Two of these parts, left and right, join the cross members of a machine base and carry the columns of its bridge. Yearly need: 600. Datum: y rearward from the deck's front edge, z up from the floor sheet.

- Four cross members butt against the inner face at y 28.5, 370, 478 and 621. Each end has M6 threads at z 114 and 138, and 6 mm dowels, 9 mm proud, at z 126 and 149.
- A column stands on the outer face. It has 9 mm holes at y 463 and 557, z 93 and 143, and 6 mm dowel holes at y 510 at the same heights. Its 12 mm holes at y 478, z 114 and 138, take the heads of the cross member's screws.
- The column brings 180 N of weight, and 48 N sideways 475 mm above its bolts.
- From below: M8 foot studs reach 21 mm in at y 60 and 620; M5 floor screws at y 120, 270, 420 and 570.
- The rear panel's inner face is at y 658.5, with M4 screws at z 28, 88 and 143. The deck is at z 166.5.
- On the right, a harness passes through at y 495 to 545, z 54.

Everything meets this plate squarely, from both faces and two edges, so it is one flat piece milled from 6061-T6. It is 15 mm thick: an M8 foot thread in the lower edge then keeps 3.5 mm of metal on each side.

The sideways load on the column makes 48 N × 475 mm = 23 N m. Over the 50 mm between the bolt rows that is 456 N, shared by two M8 bolts, which thread straight into the plate. Dowels set the position: slip holes for the cross members' pins, press holes for the column's.

An 80 × 50 mm window lets the harness out to the column. A larger one, 260 × 90 mm, takes out about 0.95 kg and leaves 33 mm of plate above and below. Holes in the faces go right through and those in the edges are central, so the same piece serves left and right. For the same reason all ten dowel holes have a 0.3 mm lead-in on both faces: with it on one face only, the cross members' eight pins on the right plate, and the column's two on the left, would enter at a plain edge.

CAD program (CadQuery, mm):

```python
"""Frame side. Here z counts from the bench, 22 below the brief's datum; x = 0 is the middle of the plate's thickness."""

import cadquery as cq

DOWN = (0, 0, -1)
UP = (0, 0, 1)
BACK = (0, 1, 0)


def grid(firsts, seconds):
    return [(a, b) for a in firsts for b in seconds]


PITCH = {3: 0.5, 4: 0.7, 5: 0.8, 6: 1, 8: 1.25}
CLEARANCE = {3: 3.4, 4: 4.5, 5: 5.5, 6: 6.6, 8: 9}
LEAD_IN = 0.3
TIGHT, SLIP = -0.02, 0.05  # reamers for a pressed and a slipping dowel
DRILL_POINT = 0.3  # height of a 118 degree point, in diameters
DECK_REAR = 660
SKIN = 1.5
FOOT_H = 20
FLOOR_T = 2
FLOOR_Z = FOOT_H + FLOOR_T
FRAME_T, FRAME_FRONT, FRAME_TOP = 15, 16, 178
FRAME_WINDOWS = [(200, 100, 260, 90), (522, 72, 80, 50)]  # y, z, length, height
FEET = (60, 620)  # y
FLOOR_SCREWS = (120, 270, 420, 570)  # y
FRONT_CROSS_Y = 28.5
CROSS_Y = (370, 478, 621)
CROSS_SCREW_Z, CROSS_DOWEL_Z = (136, 160), (148, 171)
REAR_SCREWS = (50, 110, 165)  # z
COLUMN_Y = 510
COLUMN_BOLTS = grid((COLUMN_Y - 47, COLUMN_Y + 47), (115, 165))
COLUMN_DOWELS = grid([COLUMN_Y], (115, 165))

face = FRAME_T / 2


def turned(plane, points, profile):
    """Round cutters on a plane's points; the profile gives radius and height along the plane's normal."""
    cutter = cq.Workplane("XZ").polyline(profile).close().revolve(360, (0, 0, 0), (0, 1, 0)).val()
    return cq.Workplane(plane).pushPoints(points).eachpoint(lambda loc: cutter.moved(loc), True)


def holes(points, d):
    return cq.Workplane("YZ").pushPoints(points).circle(d / 2).extrude(face, both=True)


def tapped(plane, points, m, depth):
    """Blind threads, drilled three pitches deeper."""
    core, drilled = round(m - PITCH[m], 1), depth + 3 * PITCH[m]
    return turned(plane, points, [
        (0, 0),
        (m / 2, 0),
        (m / 2, -depth),
        (core / 2, -depth),
        (core / 2, -drilled),
        (0, -drilled - DRILL_POINT * core),
    ])


def seats(points, d):
    """Dowel holes with a lead-in on both faces, as the same piece serves left and right."""
    r = d / 2
    return turned("YZ", points, [
        (0, -face),
        (r + LEAD_IN, -face),
        (r, -face + LEAD_IN),
        (r, face - LEAD_IN),
        (r + LEAD_IN, face),
        (0, face),
    ])


side = cq.Workplane(origin=(0, FRAME_FRONT, FLOOR_Z)).box(
    FRAME_T, DECK_REAR - SKIN - FRAME_FRONT, FRAME_TOP - FLOOR_Z, centered=(True, False, False)
)
for y, z, length, height in FRAME_WINDOWS:
    window = cq.Workplane("YZ", origin=(0, y, z)).box(length, height, FRAME_T).edges("|X").fillet(12)
    side = side.cut(window)

underside = cq.Plane((0, 0, FLOOR_Z), BACK, DOWN)  # its x runs along y
rear = cq.Plane((0, DECK_REAR - SKIN, 0), UP, BACK)  # its x runs along z

side = (
    side
    .cut(holes(grid((FRONT_CROSS_Y, *CROSS_Y), CROSS_SCREW_Z), CLEARANCE[6]))
    .cut(holes(COLUMN_BOLTS, 8))
    .cut(seats(grid((FRONT_CROSS_Y, *CROSS_Y), CROSS_DOWEL_Z), 6 + SLIP))
    .cut(seats(COLUMN_DOWELS, 6 + TIGHT))
    .cut(tapped(underside, [(y, 0) for y in FEET], 8, 23.5))
    .cut(tapped(underside, [(y, 0) for y in FLOOR_SCREWS], 5, 12))
    .cut(tapped(rear, [(z, 0) for z in REAR_SCREWS], 4, 8))
)

result = side
```
